Our surge protector's base needs a centre part to insulate two poles, 600 V DC apart. X is up from the rail's middle, Y forward from the back, Z right from your centre (mm).

- Side parts: at Z ±9, on 2 mm rivets at X/Y 20.8/3.1, ±26.3/45.7 and −24.6/8.4.
- Rail: 35 wide, lips 1 thick, front at Y 5. Hook the upper lip; a latch slides below, its spring pushing you at X −32.5 with 11 N.
- Cartridges: 44.8 high, backs at Y 18; blades 7 x 1 at X ±13.5, Z −8 and 10.
- Terminals: X 34.5, Z ±9 and X −34.5, Z −9 (a blank at Z 9); cages 13.7 wide, wires at Y 15 to 23, 3.5 Nm.
- Conductors: 9.3 x 1.2, on Z ±9; the earth bar crosses at X −8 to −17, Y 7.5, its clip reaching Y 16.4.

IP20, V-0, condensation; 100,000 yearly.

Two poles with 600 V DC between them stand side by side, so insulation shapes this part. It is injection moulded in self-extinguishing PA6-GF30 V0.

A web 2.8 mm thick parts the poles. A groove 2.8 mm deep in the top adds 5.6 mm to the surface path between the upper wires, as long as no water bridges it. Barriers reach 6 mm into the side parts, so the seams give no straight path from the pole conductors to the rail.

The seams run through the middle of each terminal. Each wire port is then two open halves, and the 13.7 mm cages go in from the side, behind an 8 mm throat. Spigots of 4.1 mm around the rivets align the side parts.

The hook's slot widens from 1.1 mm at its root to 1.5 mm at its mouth, so the base can tilt onto the 1 mm lip. A lug takes the latch spring. The web's window is deeper where the earth bar's clip must pass.

The model, in build123d:

```python
"""Middle shell."""

from build123d import *

HEIGHT = 90
POLE = 18
BASE_DEPTH = 49
TOP, HALF = HEIGHT / 2, POLE / 2
WALL, RIB, DRAFT, PLAY = 1.4, 1.2, 0.5, 0.2
POCKET_X, POCKET_Y, BACK_CHAMFER, BACK_RELIEF, CORNER_R = 22.6, 18, 3, 2, 1
SCREW_X, ACCESS_D, ACCESS_CHAMFER, PANEL_W, PANEL_DEEP = 34.5, 7, 0.5, 13, 0.8
MOUTH_W, MOUTH_Y, APRON_Y, APRON_DEEP = 10.5, (14.5, 26), (12.5, 27), 0.5
MOAT_W = 1.2
MOAT_END = 34
MOAT_DEEP = 2.8
RIVETS = [(20.8, 3.1), (26.3, 45.7), (-26.3, 45.7), (-24.6, 8.4)]
RIVET_D = 2
BOSS_D = 6.4
SPIGOT_D = 4.1
SPIGOT_H = 4.6
FRONT_WALL, FUNNEL_X, THROAT_W, BARRIER_T, BARRIER_H = 2.6, 41.3, 8, 1.3, 6
INSIDE = TOP - WALL
RAIL_X, RAIL_Y, HOOK_X = 17.7, 5, 16.2
LIP_SLOT = 1.1, 1.5  # the hook's slot at its root and its mouth
SPINE_Y = RAIL_Y + RIB
LATCH_STROKE = 2.7
WING_X = (-36, -21)
LUG_X = (-34.5, -32.5)
COIL_D = 3.5
COIL_Y = RAIL_Y - COIL_D / 2 - 0.1
SCREW_LENGTH = 14
HEAD_H = 3.7
HEAD_ROOM = 0.3
WIRE_Y = 15.2
OPENING = 7.9
CAGE_T = 2
CAGE_L = 9.5
BAR_T, BAR_R, BAR_W, BAR_TIP, BAR_KNEE, BAR_HEEL, BAR_TOE = 1.2, 1.5, 9.3, 40.8, 26.2, 18.6, 8
RIDGE_H = 0.4
JAW_Y, FOOT_Y = WIRE_Y + OPENING + RIDGE_H, SPINE_Y + BARRIER_T
HEAD_Y = JAW_Y + BAR_T + SCREW_LENGTH
BAR_PATH = [(x, y + BAR_T / 2) for x, y in [
    (BAR_TOE, FOOT_Y), (BAR_HEEL, FOOT_Y), (BAR_KNEE, FOOT_Y + BAR_KNEE - BAR_HEEL), (BAR_KNEE, JAW_Y), (BAR_TIP, JAW_Y)]]
FLOOR_END = 3.3
BLADE_X = 13.5
BLADE_Z = 1
BLADE_W = 7
CUT = Mode.SUBTRACT


def level(z):
    return Plane.XY.offset(z)


def patch(x0, x1, y0, y1, mode=Mode.ADD):
    """A rectangle by its edges, in the open sketch."""
    with Locations(((x0 + x1) / 2, (y0 + y1) / 2)):
        Rectangle(abs(x1 - x0), abs(y1 - y0), mode=mode)


def bent(path, thickness, radius):
    """The section of a strip that is bent along its middle line."""
    with BuildLine() as middle:
        FilletPolyline(path, radius=radius + thickness / 2)
    with BuildSketch() as section:
        for edge in middle.edges():
            trace(edge, thickness)
    return section.sketch


def base_outline(outer):
    """The U of the base, its back relieved to tilt onto the rail; the middle shell leaves the lower foot to the latch."""
    floor = POCKET_Y - PLAY / 2
    hook = [(RAIL_X, RAIL_Y), (RAIL_X, RAIL_Y - LIP_SLOT[0]), (HOOK_X, RAIL_Y - LIP_SLOT[1]), (HOOK_X, 0)]
    foot = [(-TOP, RAIL_Y), (BACK_CHAMFER - TOP, 0), (-RAIL_X - 1.5, 0), (-RAIL_X, 1.5), (-RAIL_X, RAIL_Y)]
    tool_relief = [(-TOP, RAIL_Y + 4), (4 - TOP, RAIL_Y)]
    with BuildSketch() as outline:
        Polygon(*hook, (RIVETS[0][0] + BOSS_D / 2, 0), (TOP - BACK_CHAMFER, BACK_RELIEF), (TOP, RAIL_Y),
                (TOP, BASE_DEPTH), (POCKET_X, BASE_DEPTH), (POCKET_X, floor), (-POCKET_X, floor),
                (-POCKET_X, BASE_DEPTH), (-TOP, BASE_DEPTH), *(foot if outer else tool_relief), align=None)
        fillet([v for v in outline.vertices().group_by(Axis.Y)[-1] if abs(v.X) > SCREW_X], CORNER_R)
        fillet(outline.vertices().sort_by_distance((HOOK_X, 0, 0))[0], 3)
    return outline.sketch


def barriers():
    """Walls of the middle shell that lap the seam between live metal and the rail, the top and the pocket"""
    wall, floor = POCKET_X + WALL, POCKET_Y - WALL
    with BuildSketch() as walls:
        patch(-BLADE_X - BLADE_W / 2, INSIDE, SPINE_Y, SPINE_Y + BARRIER_T)
        patch(INSIDE - BARRIER_T, INSIDE, SPINE_Y, MOUTH_Y[0] - 1)
        patch(INSIDE - BARRIER_T, INSIDE, APRON_Y[1], BASE_DEPTH - FRONT_WALL)
        patch(wall, wall + BARRIER_T, floor, RIVETS[1][1] - BOSS_D / 2)
        patch(BLADE_X + BLADE_W / 2 + 0.5, wall + BARRIER_T, floor - BARRIER_T, floor)
        chamfer(walls.vertices().sort_by_distance((wall + BARRIER_T, floor - BARRIER_T, 0))[0], 1)
    return walls.sketch


def base_rooms(outer, ends):
    """What is cored out of half a pole: all but walls, ribs and bosses"""
    front, guide, boss = BASE_DEPTH - FRONT_WALL, CAGE_L / 2 + PLAY, RIVETS[0][0] + BOSS_D / 2
    cage_back, shoulder = WIRE_Y - CAGE_T, HEAD_Y + HEAD_H + HEAD_ROOM
    with BuildSketch() as rooms:
        patch(-INSIDE, INSIDE, SPINE_Y, front)
        chamfer(rooms.vertices().sort_by_distance((-TOP, 0, 0))[0], 3.4)
        patch(-POCKET_X - WALL, POCKET_X + WALL, POCKET_Y - WALL, front, CUT)
        Polygon((boss, WALL), (FUNNEL_X, WALL + BACK_RELIEF), (FUNNEL_X, RAIL_Y), (boss, RAIL_Y), align=None)
        if outer:
            patch(WING_X[0] - LATCH_STROKE, WING_X[1], WALL, RAIL_Y)  # the latch's track
            patch(WING_X[0] - LATCH_STROKE - RIB, BACK_CHAMFER + 0.5 - TOP, WALL, RAIL_Y)
        else:
            add(barriers(), mode=CUT)
        for s in (1, -1):
            patch(s * POCKET_X, s * (SCREW_X - guide), RIVETS[1][1] - BOSS_D / 2, front, CUT)  # front rivet's boss
            patch(s * (BAR_TOE + PLAY), s * (BAR_TOE + PLAY + RIB), SPINE_Y, POCKET_Y, CUT)  # holds the conductor's toe
        for s in ends:
            low, high = s * (SCREW_X - guide), s * (SCREW_X + guide)
            patch(low - s * RIB, low, cage_back - RIB, front, CUT)  # cage guides
            patch(high, high + s * RIB, JAW_Y + BAR_T + PLAY, front, CUT)
            patch(high, s * TOP, JAW_Y - WALL, JAW_Y + BAR_T + 1.1, CUT)  # holds the conductor's tip by its edges, beside the throat
            patch(s * FUNNEL_X, s * TOP, MOUTH_Y[0] - 1, APRON_Y[1], CUT)  # funnel
            patch(low, s * (SCREW_X + FLOOR_END), cage_back - RIB, cage_back, CUT)  # the open cage's stop
            patch(low, high, shoulder, shoulder + RIB, CUT)  # keeps the screw in
            patch(s * (BAR_KNEE + BAR_T / 2), low, POCKET_Y + 1, POCKET_Y + 1 + RIB, CUT)  # backs the conductor's leg
        x, y = RIVETS[3]
        patch(x - BOSS_D / 2, x + BOSS_D / 2, RAIL_Y, y, CUT)  # rear rivet's boss
        with Locations((x, y)):
            Circle(BOSS_D / 2, mode=CUT)
    return rooms.sketch


def half_pole(outer, ends, side):
    """Half a pole on one side of its seam at Z = 0, with a terminal at the ends named: 1 top, -1 bottom."""
    with BuildPart() as half:
        with BuildSketch(level(HALF)):
            add(base_outline(outer))
        extrude(amount=-HALF, taper=DRAFT)
        with BuildSketch():
            add(base_rooms(outer, ends))
        extrude(amount=HALF - WALL, taper=DRAFT, mode=CUT)
        # U-shaped panels with the screwdriver holes
        with BuildSketch(Plane.XZ.offset(-BASE_DEPTH)):
            with GridLocations(HEIGHT, 0, 2, 1):
                SlotCenterToCenter(2 * (TOP - SCREW_X), PANEL_W)
        extrude(amount=PANEL_DEEP, mode=CUT)
        floors = half.faces().filter_by(Axis.Y).filter_by_position(Axis.Y, BASE_DEPTH - 1, BASE_DEPTH - PANEL_DEEP / 2)
        draft(floors, level(PANEL_W / 2), -DRAFT)
        with Locations(Plane.XZ.offset(PANEL_DEEP - BASE_DEPTH)), GridLocations(2 * SCREW_X, 0, 2, 1):
            on_face = (Align.CENTER, Align.CENTER, Align.MIN)
            Cylinder(ACCESS_D / 2, BASE_DEPTH - HEAD_Y, align=on_face, mode=CUT)
            Cone(ACCESS_D / 2 + ACCESS_CHAMFER, ACCESS_D / 2, ACCESS_CHAMFER, align=on_face, mode=CUT)
        if side > 0:  # blade slots
            with Locations((BLADE_X, POCKET_Y), (-BLADE_X, POCKET_Y)):
                Box(BLADE_W + 3 * PLAY, 3 * WALL, 4 * BLADE_Z, mode=CUT)
        for s in ends:
            # wire funnel in a shallow apron
            with BuildSketch(level(0)):
                patch(s * (TOP - APRON_DEEP), s * (TOP + 1), *APRON_Y)
            extrude(amount=PANEL_W / 2, taper=DRAFT, mode=CUT)
            with BuildSketch(Plane.YZ.offset(s * TOP)):
                patch(*MOUTH_Y, -MOUTH_W / 2, MOUTH_W / 2)
            with BuildSketch(Plane.YZ.offset(s * (FUNNEL_X - 0.1))):
                patch(WIRE_Y - 0.1, JAW_Y + 0.1, -THROAT_W / 2, THROAT_W / 2)
            loft(mode=CUT)
            # the throat stays behind the jaw's face, so the wire is clamped between metal only
            with BuildSketch():
                patch(s * SCREW_X, s * FUNNEL_X, WIRE_Y, JAW_Y + 0.1)
            extrude(amount=THROAT_W / 2, taper=DRAFT, mode=CUT)
        for s in (1, -1):
            # seat of the conductor
            with BuildSketch():
                add(bent([(s * x, y) for x, y in [*BAR_PATH[:-1], (BAR_TIP + PLAY, BAR_PATH[-1][1])]], BAR_T + PLAY, BAR_R - PLAY / 2))
            extrude(amount=(BAR_W + PLAY) / 2, taper=DRAFT, mode=CUT)
    return half.part


with BuildPart() as shell:
    add(Pos(Z=-HALF) * half_pole(False, (1, -1), 1))
    add(Pos(Z=HALF) * half_pole(False, (1,), -1).mirror(Plane.XY))
    # barriers and spigots reach into the outer shells
    for s in (1, -1):
        with BuildSketch(level(s * HALF)):
            offset(barriers(), -PLAY / 2, kind=Kind.INTERSECTION)
        extrude(amount=s * BARRIER_H, taper=DRAFT)
        with BuildSketch(level(s * HALF)), Locations(RIVETS):
            Circle(SPIGOT_D / 2)
        extrude(amount=s * SPIGOT_H, taper=DRAFT)
    with BuildSketch(), Locations(RIVETS):
        Circle((RIVET_D + 0.1) / 2)
    extrude(amount=POLE, both=True, taper=-DRAFT, mode=CUT)
    # window for the earth bar with its clip
    with BuildSketch():
        patch(-BLADE_X - BLADE_W / 2 - PLAY, -BLADE_X + BLADE_W / 2 + PLAY, FOOT_Y, POCKET_Y - WALL - 0.1)
        patch(-BLADE_X, PLAY - BAR_TOE, FOOT_Y, FOOT_Y + BAR_T + 0.1)
    extrude(amount=HALF, both=True, taper=-DRAFT, mode=CUT)
    # seat of the latch spring
    with BuildSketch():
        patch(*LUG_X, COIL_Y - COIL_D / 2 + PLAY, RAIL_Y + PLAY)
    extrude(amount=COIL_D / 2 - PLAY, both=True)
    # creepage groove between the poles
    with BuildSketch(Plane.YZ.offset(TOP)):
        patch(0, MOAT_END, -MOAT_W / 2, MOAT_W / 2)
    extrude(amount=-MOAT_DEEP, taper=2, mode=CUT)

result = shell.part
```
